- Two parallel arms of a scissor lift must stay the same distance apart and swing as one frame. This piece ties them together near their upper rear pivot.
- The arms are 4 mm stainless sheet, 18 mm wide. Their inner faces are 36.7 mm to each side of the centre plane.
- Each arm has a countersunk hole for an M4 screw, on its centreline and 18 mm from the pivot's axis.
- An 8 mm rod runs across through that pivot.
- When the crawler lies on its side, the platform's weight of about 70 N acts along the piece.
- It hangs in the open, in sewage and grit.
- 150 a year.

Only the length has to be exact: 73.4 mm between the arms' faces. I take 10 mm bright bar of stainless 303, which stands the wet and cuts well, and just face and tap its ends. The outside needs no machining.

Each end has an M4 thread with 9.2 mm of full depth. A 12 mm countersunk screw passes the 4 mm arm and engages 8 mm. The 10 mm diameter leaves 3 mm of metal round the thread and a flat shoulder for the arm to sit on. The 70 N is little for an M4 screw, so the shoulder sets the diameter, not the load. The bar clears the pivot's rod by 18 − 5 − 4 = 9 mm. The ends are chamfered by 0.4 mm.

CAD program (CadQuery, mm):

```python
"""Inner cross bar."""

import math
import cadquery as cq

PITCH = {1.6: 0.35, 2: 0.4, 2.5: 0.45, 3: 0.5, 4: 0.7, 5: 0.8, 6: 1}
INNER_ARM_Y = 36.7


def tapped(z, d, depth):
    """Blind threads, with the tap drill's hole under them."""
    core = d - PITCH[d]
    core_depth = depth + 2 * PITCH[d]
    tip = core_depth + core / 2 / math.tan(math.radians(70))
    return (
        cq.Workplane("XZ")
        .polyline([
            (0, z),
            (d / 2, z),
            (d / 2, z - depth),
            (core / 2, z - depth),
            (core / 2, z - core_depth),
            (0, z - tip),
        ])
        .close()
        .revolve(360, (0, 0), (0, 1))
    )


d = 10
half_length = INNER_ARM_Y
thread = 4
depth = 9.2

hole = tapped(half_length, thread, depth)

result = (
    cq.Workplane("XY")
    .circle(d / 2)
    .extrude(half_length, both=True)
    .faces("<Z or >Z")
    .edges()
    .chamfer(0.4)
    .cut(hole)
    .cut(hole.mirror("XY"))
)
```
